A robot's shoulder drum is open at one end, where the cable harness bends round into the hollow drive. Design the cover for it. Take the drum's end face as datum. It is a ring of Ø126 inside and about Ø141 outside, with four M4 threads, 10 mm deep, on Ø129 at 0, 90, 180 and 270°. Round each thread a boss of 5.5 mm radius stands into the opening. A gasket, 0.8 mm thick when clamped, lies between the face and the cover. The harness bows out of the drum, so keep 40 mm of clear depth over the middle. The cover swings with the robot's turret near people and machines, so it should have no sharp edges and no projecting screws. It bears only knocks and coolant mist. Fitters remove it to reach the plugs. Yearly need: 800.

The cover is a deep round cap, and at 800 a year a gravity die pays for itself. I cast it in A356 with 2° of draft, face the rim, drill it and paint it.

It is 50 mm high with a 4 mm top, which leaves 46 mm inside for the harness. The outside is Ø142 at the rim to continue the drum, and the top edge is rounded to 8 mm.

The screws are the awkward part. Their circle lies only 6.5 mm inside the outer edge, so they would cut into the side wall. I sink an 11 mm wide channel into the wall at each one. The screw goes down it and clamps a 5 mm seat close to the gasket. Short M4 × 14 screws then do, and no head projects. Inside, the metal swells round each channel so that the wall stays closed.

Where the channels break through the side wall and the top, plain cuts would leave nearly square edges, and so would facing the rim. The brief rules those out near people. So the die rounds the channels' edges to 1 mm. It also rounds the corners of their floors to 0.8 mm, which lets the edge's radius run round each channel without a break and still leaves the screw's seat flat. The rim's edges are broken by 0.3 mm after facing.

The part in CadQuery (millimetres):

```python
"""Shoulder cover. z = 0 is its faced rim, which the gasket holds 0.8 mm off the drum's end face; z points away from the drum."""

from math import hypot, radians, tan
import cadquery as cq

DIE_DRAFT = 2
STOCK = 2.5
EDGE = 0.3
CLEAR = {3: 3.4, 4: 4.5, 5: 5.5, 6: 6.6}
DRUM_R = 73.5
DRUM_COVER = 50
DRUM_SCREWS = 129

COVER_WALL, COVER_SEAT = 4, 5
FLUTE_EDGE, FLUTE_FLOOR = 1, 0.8  # radii: where a channel breaks through the outside, and round its floor
SHOULDER_COVER_R = DRUM_R - 2.5
SCREW = 4


def drafted(r, height, x=0, draft=DIE_DRAFT):
    """A round body that narrows from the parting plane to the height."""
    far_r = r - height * tan(radians(draft))
    return cq.Workplane(obj=cq.Solid.makeCone(r, far_r, height, cq.Vector(x, 0, -STOCK), cq.Vector(0, 0, 1)))


def cut_round(body, tool):
    """Cuts the tool from the body at each of the four screws."""
    for way in range(0, 360, 90):
        body = body.cut(tool.rotate((0, 0, 0), (0, 0, 1), way))
    return body


def flute(height, r, seat=COVER_SEAT):
    """The channel in a cover's wall down which a screw goes; it opens outward."""
    reach = 30
    grow = 2 * height * tan(radians(DIE_DRAFT))
    return (
        cq.Workplane("XY", origin=(DRUM_SCREWS / 2 + (reach - r) / 2, 0, seat + 1))
        .slot2D(reach + r, 2 * r)
        .workplane(offset=height)
        .slot2D(reach + r + grow, 2 * r + grow)
        .loft(ruled=True)
        .faces("<Z").edges().fillet(FLUTE_FLOOR)
    )


def hollow(r, height, edge):
    """The drafted room inside a shell, rounded into its bosses and its floor."""
    boss = drafted(10, 1.1 * height, DRUM_SCREWS / 2, -DIE_DRAFT)
    room = cut_round(drafted(r, height), boss)
    room = room.edges("not(<Z or >Z)").fillet(edge + 1)
    return room.faces(">Z").edges().fillet(edge)


# the casting; its seam is turned clear of the channels
cover = (
    drafted(SHOULDER_COVER_R, DRUM_COVER + STOCK)
    .faces(">Z").edges().fillet(8)
    .rotate((0, 0, 0), (0, 0, 1), 45)
)
cover = cover.cut(hollow(SHOULDER_COVER_R - COVER_WALL - 1, DRUM_COVER + STOCK - COVER_WALL, 3))
cover = cut_round(cover, flute(DRUM_COVER, 5.5))

# the outer edge of each channel's floor leads round the whole mouth
cover = (
    cover.edges()
    .filter(lambda e: abs(e.Center().z - COVER_SEAT - 1) < 0.01 and hypot(e.Center().x, e.Center().y) > 70)
    .fillet(FLUTE_EDGE)
)

cover = cover.cut(cq.Workplane("XY").circle(2 * SHOULDER_COVER_R).extrude(-2 * STOCK))
cover = cover.faces("<Z").edges().fillet(EDGE)  # breaks the faced rim's edges

result = (
    cover.copyWorkplane(cq.Workplane("XY", origin=(0, 0, COVER_SEAT + 1)))
    .polarArray(DRUM_SCREWS / 2, 0, 360, 4)
    .cboreHole(CLEAR[SCREW], 2 * SCREW + 1, 1)
)
```
